The cylinder that balances a robot's lower arm needs its piston. Oil stands on the rod side only, at 60 to 115 bar in normal use and 165 at the very most; the other side breathes air. The stroke is 197 mm, repeated all day.

It runs in a honed barrel of Ø80. Seal and guides are chosen: one U-cup 80 x 70 x 7, and two guide strips 9.5 wide and 1.5 thick. The rod is Ø40 and ends in a shoulder with a stub M24 x 2, 40 mm long, beyond it; the 5 mm next to the shoulder are an undercut, which leaves 35 mm of thread. Measured from that shoulder back along the rod, an O-ring sits between 6 and 10 mm and has to seal inside the piston. The joint must be tightened from the air side. Quantity: 300 a year.

At 165 bar the oil pushes on π/4 x (80² - 40²) = 3,770 mm², which is 62 kN, and all of it passes through the thread. The piston is threaded over the stub's full 40 mm, so all 35 mm of the rod's thread engage.

On the oil side a socket of Ø40, 15 mm deep, takes the rod's end. It centres the rod and covers its O-ring, with a 3 mm lead-in that ends before the groove.

The seal sits in the middle with a guide strip on each side, so the steel never touches the barrel: the body is Ø79.6. Thread and socket make the piston 55 mm long, which is enough for all three grooves. Two Ø8 holes in the air-side face take a pin spanner.

C45 bar is strong enough, and grooves, thread and socket are turned in one chucking, so the rod runs true to the guides.

CAD program (FreeCAD, mm):

```python
"""Piston: z runs from the air-side face (0) to the oil side (55); the rod's shoulder rests at z = 40."""

import FreeCAD as App
import Part
from FreeCAD import Vector
from math import cos, radians, sin, tan

PIN_D = 40


def polar(r, angle):
    return (r * cos(radians(angle)), r * sin(radians(angle)))


def bolt_circle(d, count, first=0):
    return [polar(d / 2, first + 360 * k / count) for k in range(count)]


def turned(*profile):
    """A profile of corners (r, z), revolved about the z axis."""
    points = [Vector(r, 0, z) for r, z in profile]
    face = Part.Face(Part.makePolygon(points + points[:1]))
    return face.revolve(Vector(0, 0, 0), Vector(0, 0, 1), 360)


def drilled(at, d, depth):
    """The solid that a drill takes away, upward from the face at z = 0."""
    point = 118
    hole = turned((0, 0), (d / 2, 0), (d / 2, depth), (0, depth + d / 2 / tan(radians(point / 2))))
    return hole.translated(Vector(*at, 0))


ROD_THREAD = 24


def lathed(outside, inside):
    """Revolves the section between two contours (r, z), both listed from the bottom up."""
    return turned(*outside, *inside[::-1])


def chamfered(d, z0, z1, c=1):
    """The contour of a plain diameter with both ends chamfered; a negative c suits a bore."""
    return [(d / 2 - c, z0), (d / 2, z0 + abs(c)), (d / 2, z1 - abs(c)), (d / 2 - c, z1)]


def grooved(d, root, z, width):
    """The corners of a square groove in the diameter d."""
    return [(d / 2, z), (root / 2, z), (root / 2, z + width), (d / 2, z + width)]


BARREL_BORE = 80
PISTON_L = 55
PISTON_SOCKET = 15
PISTON_SEAL_D = 70
PISTON_SEAL_Z = 24
PISTON_GROOVE = 7.2
BAND_D, BAND_W, BANDS_Z = 77, 9.7, (5, 40.3)  # grooves for guide strip 9.5 x 1.5
PISTON_OUTSIDE = chamfered(BARREL_BORE - 0.4, 0, PISTON_L)
PISTON_OUTSIDE[2:2] = [corner for groove in ((BAND_D, BANDS_Z[0], BAND_W), (PISTON_SEAL_D, PISTON_SEAL_Z, PISTON_GROOVE), (BAND_D, BANDS_Z[1], BAND_W))
                       for corner in grooved(BARREL_BORE - 0.4, *groove)]
PISTON_INSIDE = [(ROD_THREAD / 2, 0), (ROD_THREAD / 2, PISTON_L - PISTON_SOCKET), (PIN_D / 2, PISTON_L - PISTON_SOCKET), (PIN_D / 2, PISTON_L - 3), (PIN_D / 2 + 1, PISTON_L)]

piston = lathed(PISTON_OUTSIDE, PISTON_INSIDE)

# spanner holes
for at in bolt_circle(50, 2):
    piston = piston.cut(drilled(at, 8, 10))

result = piston
Part.show(result)
```
